- Guards a rocker switch on a rack power strip, so that a 15 N knock can't turn the loads off.
- Staff take it off and refit it by hand, and must see the switch's lamp through it.
- Datum: centre of the panel's front face. The rocker stands 6.8 out at either end. Its bezel is 31 × 25 and 2 high.
- Around it is a rim 3 high and 1.4 thick. Outside it is 35 wide, 30.5 high at the ends and bulges to 36 in the middle.
- Above and below the bezel the panel has pockets 8 wide and 4.2 deep, from 13.8 to 16.2 off centre. Behind the 2 mm face they open outward, which leaves a ledge.
- Up to 16 may stand out in front of the panel.
- Indoor use, 0 to 40 °C. 20,000 a year.

Seeing the lamp calls for a clear part, and knocks call for a tough one, so it is moulded in clear PC with a 1.2 wall.

Inside it is 7.5 high, 0.7 above the rocker. Treated as a plate on its skirt, the lid sinks about 0.0127 × 15 × 29.4² / 393 = 0.4 mm under the knock. This is to be tested. The skirt fits inside the rim with 0.2 play and stands on four feet. Elsewhere it is cut away to 2.2, which clears the bezel.

Two clips 7 wide hang from the lid's edge, with 1 mm slits beside them so that they can bend. Their barbs stand out 0.6, and 0.4 of that catches behind the ledge. The barbs slope both ways, so a straight pull releases them, with an estimated 8 N. The lid overhangs the skirt by 1.4 as a finger grip.

CAD program (CadQuery, mm):

```python
"""Switch cover. Its lid overhangs the skirt, as a grip"""

import math

import cadquery as cq

DRAFT = 0.5
PANEL_WALL = 2
BEZEL_T = 2
RIM = (35, 30.5, 36)
RIM_WALL = 1.4
COVER_WALL, COVER_INSIDE, COVER_PLAY, COVER_FEET = 1.2, 7.5, 0.2, 24
CLIP_WIDTH, CLIP_Y, CLIP_DEPTH, CLIP_SLIT, CLIP_DRAFT = 7, 16, 3.8, 1, 0.1
BARB = 0.6
BARB_LAND = 0.2


def level(z):
    return cq.Location((0, 0, z))


def inset(depth):
    """How far a drafted wall moves sideways over a depth."""
    return depth * math.tan(math.radians(DRAFT))


def barrel(width, end_height, height, grow=0):
    """A rectangle whose top and bottom bulge."""
    bulge = (height - end_height) / 2
    radius = ((width / 2) ** 2 + bulge**2) / (2 * bulge)
    x, y = width / 2 + grow, height / 2 + grow
    y_end = height / 2 - radius + math.sqrt((radius + grow) ** 2 - x**2)
    return (
        cq.Sketch()
        .arc((x, y_end), (0, y), (-x, y_end))
        .segment((-x, y_end), (-x, -y_end))
        .arc((-x, -y_end), (0, -y), (x, -y_end))
        .close()
        .assemble()
        .vertices()
        .fillet(3 + grow)
    )


def drafted_barrel(grow, grow_below):
    """The rim's outline, lofted from the lid down to the panel."""
    return (
        cq.Workplane("XY")
        .placeSketch(barrel(*RIM, grow=grow).moved(level(COVER_INSIDE)), barrel(*RIM, grow=grow_below))
        .loft()
    )


skirt, top, hook = -RIM_WALL - COVER_PLAY, COVER_INSIDE + COVER_WALL, -PANEL_WALL + COVER_PLAY

clip_length = top + CLIP_DEPTH
clip_sides = (
    cq.Workplane("XY", origin=(0, 0, top))
    .rect(CLIP_WIDTH, RIM[2])
    .workplane(offset=-clip_length)
    .rect(CLIP_WIDTH - 2 * inset(clip_length), RIM[2] - 2 * inset(clip_length))
    .loft()
)
clip = (
    cq.Workplane("YZ", origin=(0, CLIP_Y, 0))
    .polyline([
        (-COVER_WALL - CLIP_DRAFT, top), (CLIP_DRAFT - COVER_WALL, -CLIP_DEPTH), (-COVER_PLAY, -CLIP_DEPTH),
        (BARB, hook - BARB - BARB_LAND), (BARB, hook - BARB), (0, hook), (-CLIP_DRAFT, top),
    ])
    .close()
    .extrude(CLIP_WIDTH, both=True)
    .intersect(clip_sides)
)

lid = (
    cq.Workplane("XY")
    .placeSketch(barrel(*RIM, grow=-COVER_PLAY).moved(level(COVER_INSIDE)))
    .extrude(COVER_WALL)
    .faces(">Z")
    .edges()
    .fillet(COVER_WALL / 2)
)
cover = (
    drafted_barrel(skirt, skirt - inset(COVER_INSIDE))
    .cut(drafted_barrel(skirt - COVER_WALL, skirt - COVER_WALL + inset(COVER_INSIDE)))
    .union(lid)
)

# the skirt clears the bezel
bezel = (
    cq.Workplane("XY")
    .rarray(COVER_FEET + RIM[0], 1, 2, 1)
    .rect(RIM[0], RIM[2])
    .extrude(BEZEL_T + COVER_PLAY)
)
cover = cover.cut(bezel)

# gaps in which the clips bend
gap_width, gap_height = CLIP_WIDTH + 2 * CLIP_SLIT, 3 * COVER_WALL
gap = (
    cq.Workplane("XY", origin=(0, CLIP_Y + COVER_WALL / 2, top))
    .rect(gap_width, gap_height)
    .workplane(offset=-top)
    .rect(gap_width + 2 * inset(top), gap_height + 2 * inset(top))
    .loft()
)
for angle in (0, 180):
    cover = cover.cut(gap.rotate((0, 0, 0), (0, 0, 1), angle))
for angle in (0, 180):
    cover = cover.union(clip.rotate((0, 0, 0), (0, 0, 1), angle))

result = cover
```
